- Needed: 720 a year, two for each of a grab's six claw hinges.
- Job: holds one end of a fixed 80 mm hinge pin in a 25 mm lug plate.
- Datum: the hinge's middle, along the pin. The lug's mid-plane is at 137.5 mm; its nose has a 110 mm radius about the pin.
- The boss's inner face must stand at 107.5 mm. A rubber dirt ring of 146 mm outside diameter rubs on it.
- At one end of each pin a keeper plate lies on the outer face and stops the pin turning or sliding. Its two M10 bolts are 50 mm apart, on a line 48 mm from the pin's axis.
- Load: 103 kN across the pin, with shocks.
- Both bosses of a hinge must line up.

A 25 mm plate alone is a short seat for an 80 mm pin, so the boss lengthens it to 60 mm, centred on the lug. The pressure is then 103,000 / (80 × 60) = 21 MPa.

It is turned from thick S355 tube, which welds readily to the lug. Welding pulls it out of line, so the 80 mm bore is finished together with its partner's once both are in the frame.

The outside is 150 mm. That gives the 146 mm dirt ring a full face to run on, and leaves 35 mm of lug plate round the boss. The keeper's two M10 threads are 20 mm deep and have about 9 mm of steel between them and the bore.

Only one boss of each hinge carries a keeper, but both are tapped, so there is one part to make and no wrong side to fit it.

The model, in OpenSCAD:

```openscad
// Hinge boss. z = 0 is its inner face, 107.5 mm from the hinge's middle; z runs outward along the pin.

$fn = 192;
eps = 0.01;

// thread diameter, pitch, tapping drill
M10 = [10, 1.5, 8.5];

HINGE_D = 80;
BOSS_D = 150;
BOSS_L = 60;
KEEPER_W = 32;
KEEPER_BITE = 8;
KEEPER_PITCH = 50;
KEEPER_TAP = 20;

// A blind tapped hole from z = 0 downward: drilled three pitches past the thread,
// to the whole millimetre, ending in a 140 degree point.
module tapped(thread, depth) {
    r = thread[0] / 2;
    drill_r = thread[2] / 2;
    drill_depth = floor(depth + 3 * thread[1]);
    point = drill_r * tan(20);

    rotate_extrude()
        polygon([
            [0, eps],
            [r, eps],
            [r, -depth],
            [drill_r, -depth],
            [drill_r, -drill_depth],
            [0, -drill_depth - point]
        ]);
}

module keeper_holes(pin_d, bite = KEEPER_BITE) {
    for (side = [1, -1])
        translate([pin_d / 2 - bite + KEEPER_W / 2, side * KEEPER_PITCH / 2, 0])
            tapped(M10, KEEPER_TAP);
}

module sleeve(outside, bore, length, chamfer_size = 1) {
    ro = outside / 2;
    ri = bore / 2;
    c = chamfer_size;

    rotate_extrude()
        polygon([
            [ri + c, 0],
            [ro - c, 0],
            [ro, c],
            [ro, length - c],
            [ro - c, length],
            [ri + c, length],
            [ri, length - c],
            [ri, c]
        ]);
}

difference() {
    sleeve(BOSS_D, HINGE_D, BOSS_L);
    translate([0, 0, BOSS_L])
        keeper_holes(HINGE_D);
}
```
